Design the tyre for a driven robot wheel that nobody will pump up or maintain. It runs on indoor floors, often wet, and over door sills.

- Drum it sits on: 38 mm wide, 131 mm across in the middle and 130.3 at the edges. Six ribs run along it, rounded to a 2.5 mm radius on a 128.4 mm circle.
- After the tyre is on, a flange 136 mm across is screwed against each side of the drum. One is 3.5 mm thick, the other 4.3.
- Diameter on the drum: 170 mm.
- Width: up to 50 mm.
- Load: 750 N, three times that in a knock.
- Torque: 18 N m at peak, both ways; the tyre must not creep round the drum.

20,000 are needed a year.

Nobody pumps it, so it is solid: natural rubber, compression moulded, nearly 20 mm thick over the drum and 45 mm wide. The crown has a 32 mm radius.

Three things stop creep. The bore is moulded at 129.7 mm, about 1 mm under the drum, which keeps the adhesive pressed. Six grooves take the ribs. Between the flanges the rubber is 39 mm wide on a 38 mm drum, so each flange squeezes it by nearly 0.5 mm. At 18 N m the bond has to hold only 18 / 0.065 = 277 N.

Rubber keeps its volume, so the stretch onto the drum makes the outside grow too. It is moulded at 169.3 mm to reach 170. The flange recesses are 135.5 mm for the same reason.

The tread has 54 stepped cross grooves and 54 slots on each shoulder, 1.5 mm deep and running out at the tyre's edges. Their walls lean 20 degrees, which with the rubber's give lets the mould's segments draw.

CAD program (build123d, mm):

```python
"""Tyre."""

import math
from build123d import *

TYRE_D = 170
TYRE_W = 45
CROWN_R = 32
SHOULDER_R = 4
SEAM_W, SEAM_H = 0.4, 0.2  # the mould's seam round the crown
TYRE_STRETCH = 1  # keeps the adhesive pressed to the shell
TYRE_SQUEEZE = 0.5  # under each flange; the stretch takes 0.07 of it
RECESS_PLAY = 0.4  # round each flange
TREAD_PITCHES = 54
TREAD_DEPTH = 1.5
RUN_OUT_D = 151.6
GROOVE_LEAN = 20  # lets the mould's segments draw
SHOULDER_ROWS = [(17, 4.3, 6), (20.2, 4.3, 6), (23, 4.3, 6)]
CROSS_GROOVE = [(2.4, -0.9, 1.3), (2.8, -1.9, 5), (4, -1.9, 5.2), (4.7, 1.4, 3.8), (10.6, 3.5, 5.9), (10.9, 2.2, 7.7), (12.3, 2.2, 7.7), (12.6, 4.3, 6), *SHOULDER_ROWS]
SHOULDER_SLOT = [(15.8, 4.4, 5.9), *SHOULDER_ROWS]
SHELL_D = 131
SHELL_W = 38
SHELL_DRAFT = 1
SCREWS = 6
TYRE_KEY_D = 5
TYRE_KEY_PCD = 128.4
LEAD_IN = 0.5
FLANGE_D = 136
SEAT_H = SHELL_W / 2
SHELL_MEAN_D = SHELL_D - SEAT_H * math.tan(math.radians(SHELL_DRAFT))
TYRE_BORE = round(SHELL_MEAN_D - TYRE_STRETCH, 1)


def tan(degrees):
    return math.tan(math.radians(degrees))


def turned(outline, rounds=()):
    """A solid of revolution about z from (radius, z) corners; rounds lists (corner, radius)."""
    with BuildPart(mode=Mode.PRIVATE) as solid:
        with BuildSketch(Plane.XZ) as section:
            with BuildLine():
                Polyline(*outline, close=True)
            make_face()
            for corner, radius in rounds:
                fillet(section.vertices().sort_by_distance((*corner, 0))[0], radius)
        revolve(axis=Axis.Z)
    return solid.part


def moulded(d):
    """The diameter in the mould that grows to d on the shell: rubber keeps its volume."""
    return round(math.sqrt(d**2 - SHELL_MEAN_D**2 + TYRE_BORE**2), 1)


def tyre_carcass():
    """The tyre before its tread is sunk."""
    crown, bore, half = moulded(TYRE_D) / 2, TYRE_BORE / 2, SEAT_H + TYRE_SQUEEZE
    with BuildPart(mode=Mode.PRIVATE) as carcass:
        with BuildSketch(Plane.XZ) as section:
            with Locations((crown - CROWN_R, 0)):
                Circle(CROWN_R)
            with Locations((bore, 0)):
                Rectangle(TYRE_D, TYRE_W, align=(Align.MIN, Align.CENTER), mode=Mode.INTERSECT)
            fillet(section.vertices().filter_by(lambda v: FLANGE_D / 2 < v.X < crown - 1), SHOULDER_R)
            with Locations((crown, 0)):
                Rectangle(2 * SEAM_H, SEAM_W)
        revolve(axis=Axis.Z)
        with PolarLocations((TYRE_KEY_PCD - TYRE_STRETCH) / 2, SCREWS):  # grooves for the shell's keys
            Cylinder(TYRE_KEY_D / 2, TYRE_W, mode=Mode.SUBTRACT)
        recess = moulded(FLANGE_D + RECESS_PLAY) / 2
        for side in (1, -1):  # recesses for the covers' flanges, and the bore's lead-in
            outline = [(0, half - 2 * LEAD_IN), (bore - LEAD_IN, half - 2 * LEAD_IN), (bore + LEAD_IN, half), (recess, half), (recess, TYRE_W), (0, TYRE_W)]
            add(turned([(r, side * z) for r, z in outline]), mode=Mode.SUBTRACT)
    return carcass.part


def groove(rows):
    """A tread groove at +x with leaning walls. Its floor follows the crown, and runs out level at the shoulder."""
    lean, high = tan(GROOVE_LEAN), TREAD_DEPTH + 0.8
    with BuildPart(mode=Mode.PRIVATE) as cutter:
        for across, first, last in rows:
            radius = max(moulded(TYRE_D) / 2 - CROWN_R + math.sqrt(CROWN_R**2 - across**2) - TREAD_DEPTH, moulded(RUN_OUT_D) / 2)
            floor, first, last = math.sqrt(radius**2 - (first + last) ** 2 / 4), first + TREAD_DEPTH * lean, last - TREAD_DEPTH * lean
            with BuildSketch(Plane.XY.offset(across)):
                Polygon((floor, first), (floor + high, first - high * lean), (floor + high, last + high * lean), (floor, last), align=None)
        loft(ruled=True)
    return cutter.part


cross = groove([(-across, -last, -first) for across, first, last in reversed(CROSS_GROOVE)] + CROSS_GROOVE)
slot = groove(SHOULDER_SLOT).rotate(Axis.Z, 180 / TREAD_PITCHES)
with BuildPart() as tyre:
    add(tyre_carcass())
    add([cutter.rotate(Axis.Z, k * 360 / TREAD_PITCHES, transform=True) for k in range(TREAD_PITCHES) for cutter in (cross, slot, slot.rotate(Axis.X, 180))], mode=Mode.SUBTRACT)

result = tyre.part
```
